Job: close the front of a bedside table below its two drawers, tie the front legs, and carry the upright between the drawers.

Positions are heights from the floor and distances back from the legs' front faces.

- Legs 396 mm apart, each with a mortise 28.2 high × 8 wide × 23 deep, centred at height 359 and 12 mm back.
- Front face flush with the legs.
- The upright, 32 wide × 24 thick, stands on the middle at height 380. Its tenon points down: 18 wide × 7.8 thick × 22 long.
- Drawer undersides pass at height 382.
- Nothing may reach below height 300, where the open space between the legs begins.
- The upright brings down up to 450 N from the table top and the drawers.
- The lower front edge is in reach of hands and knees.
- Needed: 600 a year, for heated bedrooms.

The load comes down exactly where the upright's mortise weakens the rail, so that is the section to check. I make the rail 42 mm high and 24 mm thick, in acacia. The mortise takes 8 × 23 mm out of the top. At mid-span 450 × 396 / 4 = 44,600 Nmm then gives about 9 MPa, which is low for a hardwood.

The underside comes to height 338, well above the limit. The thickness matches the upright, so the two are flush in front and behind.

Each end has a tenon 28 mm high, 7.8 mm thick and 22 mm long, with 7 mm of shoulder above and below to resist racking. Its edges are round, to fit a routed mortise without squaring the corners, and a 1 mm chamfer leads it in. Only the lower front edge is rounded, by 1.5 mm. The upper one stays crisp, where it meets the upright. The rail is sawn and routed, and painted once the frame is glued.

The model, in CadQuery:

```python
"""Lower rail, front to -Y and top to +Z. The origin is its middle: height 359, 12 mm back from the legs' front faces."""

import cadquery as cq

TOP_W = 500
OVERHANG = 12
CASE_W = TOP_W - 2 * OVERHANG
LEG = 40
SPAN_X = CASE_W - 2 * LEG
EASE = 1.5  # radius of the softened edges
LOWER_RAIL_H = 42
RAIL_T = 24
GLUE = 0.2  # play in a glued joint
MORTISE_W, MORTISE_SUMP = 8, 1  # a mortise is so much deeper than its tenon
TENON_T = MORTISE_W - GLUE
TENON_W = 18
TENON_L = 22
TENON_LEAD = 1
LOWER_RAIL_TENON = (28, 0, TENON_L)

width, rise, length = LOWER_RAIL_TENON
tenons = (
    cq.Workplane("YZ")
    .center(0, rise)
    .slot2D(width, TENON_T, 90)
    .extrude(SPAN_X / 2 + length, both=True)
    .faces("<X or >X")
    .edges()
    .chamfer(TENON_LEAD)
)

blank = (
    cq.Workplane("XY")
    .box(SPAN_X, RAIL_T, LOWER_RAIL_H)
    .edges("|X and <Y and <Z")
    .fillet(EASE)
    .union(tenons)
)

mortise = (
    cq.Workplane("XY", origin=(0, 0, LOWER_RAIL_H / 2))
    .slot2D(TENON_W + GLUE, MORTISE_W)
    .extrude(-(TENON_L + MORTISE_SUMP))
)

result = blank.cut(mortise)
```
